On the hinge shaft of a tipping tray, an arm sits next to a toothed pulley. A thin plastic wall has to pass between arm and belt, so the two must be held apart.

- Keep a gap of 3 mm between the arm's hub and the pulley's flange. The arm is located endwise through this part.
- Shaft: 20 mm. The arm's 6 mm key stands 2.5 mm proud of it and reaches the full 3 mm into the gap.
- The arm's hub is flat and 32 mm high; the pulley's flange is 70 across.
- The part slides on from the shaft's end, after the keys are in.
- It turns with both neighbours and carries no torque.
- One per robot, 3,000 a year. The robot's chassis is cut from 3 mm aluminium 5052 sheet.

The gap equals the chassis sheet's thickness, so the spacer is a flat ring laser-cut from that sheet and tumbled. It needs no turning and no stock of its own. Aluminium is enough, since it only takes light end thrust between two flat faces.

The outside is 32, the height of the arm's hub, so nearly the whole ring bears on it. The bore is 20.3, loose enough to slide on by hand.

The arm's key reaches right through the gap, and a plain ring would stop against it. A notch 6.3 wide, out to 12.8 from the centre, clears the key's top at 12.5 and leaves 3.2 mm of ring outside it.

The part in CadQuery (millimetres):

```python
"""Arm spacer."""

import cadquery as cq

KEYS = {12: (4, 2.5, 1.8), 14: (4, 2.5, 1.8), 20: (6, 3.5, 2.8)}
PLATE_T = 3
SHAFT_D = 20
SPACER_D, SPACER_PLAY = 32, 0.3  # between the front arm and the pulley: room for the cover's wall beside the belt

width, _, depth = KEYS[SHAFT_D]
keyway = cq.Workplane("XY").box(
    SHAFT_D / 2 + depth, width + SPACER_PLAY, PLATE_T, centered=(False, True, False)
)
spacer = (
    cq.Workplane("XY")
    .circle(SPACER_D / 2)
    .circle((SHAFT_D + SPACER_PLAY) / 2)
    .extrude(PLATE_T)
    .cut(keyway)
)

result = spacer
```
